Inside a sweeping robot, a shelf above the brush chamber carries a water tank of 16 kg when full, a pump and a motor driver, and steadies a 40 mm square mast. Take as datum the mast's rear face, on the centreline at the shelf's underside; right is as seen from the front. The shelf rests on two 3 mm walls with inner faces at 306 to each side, and ends at a bulkhead 297 behind the datum. An M6 screw ties it to the mast 26 above. From above, M6 screws for the tank's strap enter at 8 and 298 to the right, 110 back; M5 screws for the pump at 50 to the left, 23 and 147 back; and for the driver at 235 to the left, 30 and 140 back. The underside cannot be reached later. Jolts reach 3 g; 200 a year.

One sheet can be both shelf and mast tie. I cut it by laser from 3 mm S235 and fold the front edge up by 42. That upstand meets the mast's rear face, takes the tie screw in a 6.6 hole, and stiffens the only edge that no wall or bulkhead supports.

The tank at 3 g weighs about 470 N. If the upstand alone carried half of it, 153 from the middle of the 612 span, it would see 27 N m and 31 MPa.

The shelf is 636 wide, so it passes the walls' outer faces by 9 and leaves a ledge for a fillet weld underneath. Since no nut can be held below, the screws get rivet nuts: two 9 mm holes for M6 and four of 7 mm for M5, all cut or drilled before welding.

The part in FreeCAD (millimetres):

```python
"""Upper deck. x runs to the right, y backward, z up; the brief's datum lies at (0, 680, 540)."""

import math

import FreeCAD as App
import Part
from FreeCAD import Vector

SIDES = (1, -1)
PY = Vector(0, 1, 0)
PZ = Vector(0, 0, 1)
CLEAR = {3: 3.4, 4: 4.5, 5: 5.5, 6: 6.6, 8: 9, 10: 11, 12: 13}  # ISO 273 clearance holes
RIVET_NUTS = {4: (6, 8.7, 4.5), 5: (7, 9.8, 5.5), 6: (9, 11.2, 6.5)}  # give sheet and tube a full thread, by size: hole, length as set, thread
NUT_HOLE = {size: hole for size, (hole, _, _) in RIVET_NUTS.items()}
PLATE = 3
SHEET = 2


def bend_radius(thickness):
    return thickness if thickness <= 3 else thickness + 1


def drill(shape, diameter, points, normal, depth, ahead=0):
    tools = [Part.makeCylinder(diameter / 2, depth + ahead, point + normal * ahead, -normal) for point in points]
    return shape.cut(tools)


PEDESTAL_Y = 660
RAIL_W = 40
MID_Y = 1000
MID_FACE = MID_Y - RAIL_W / 2
CHAMBER_X = 306
UPPER_DECK = 540
MAST = 40
MAST_TIE = [Vector(0, PEDESTAL_Y + MAST / 2 + PLATE, UPPER_DECK + 26)]


def ears(at, y):
    """Screws through the two ears of a unit, whose foot is 3 thick."""
    return [at + Vector(0, s * y, 3) for s in SIDES]


DRIVER_AT = Vector(-235, 765, UPPER_DECK + PLATE)
PUMP_AT = Vector(-50, 765, UPPER_DECK + PLATE)
DRIVER_SCREWS = ears(DRIVER_AT, 55)
PUMP_SCREWS = ears(PUMP_AT, 62)
TANK = (28, 278, 689, 971)
TANK_Z = UPPER_DECK + PLATE
STRAP_Y = 790
STRAP_SCREWS = [Vector(x, STRAP_Y, TANK_Z + SHEET) for x in (TANK[0] - 20, TANK[1] + 20)]

front = PEDESTAL_Y + MAST / 2
back = MID_FACE - PLATE
top = UPPER_DECK + 42
half_width = CHAMBER_X + 12
inner = bend_radius(PLATE)
outer = inner + PLATE
bend_y, bend_z = front + outer, UPPER_DECK + outer


def at(y, z):
    return Vector(-half_width, y, z)


def bend(radius):
    middle = radius * math.sqrt(0.5)
    return Part.Arc(
        at(bend_y - radius, bend_z),
        at(bend_y - middle, bend_z - middle),
        at(bend_y, bend_z - radius),
    ).toShape()


section = Part.Wire([
    Part.makePolygon([at(front, top), at(front, bend_z)]).Edges[0],
    bend(outer),
    *Part.makePolygon([
        at(bend_y, UPPER_DECK),
        at(back, UPPER_DECK),
        at(back, UPPER_DECK + PLATE),
        at(bend_y, UPPER_DECK + PLATE),
    ]).Edges,
    bend(inner),
    *Part.makePolygon([at(front + PLATE, bend_z), at(front + PLATE, top), at(front, top)]).Edges,
])
deck = Part.Face(section).extrude(Vector(2 * half_width, 0, 0))
deck = drill(deck, CLEAR[6], MAST_TIE, PY, PLATE + 1, ahead=1)
deck = drill(deck, NUT_HOLE[6], STRAP_SCREWS, PZ, 10)
deck = drill(deck, NUT_HOLE[5], DRIVER_SCREWS + PUMP_SCREWS, PZ, 10)

result = deck
Part.show(result)
```
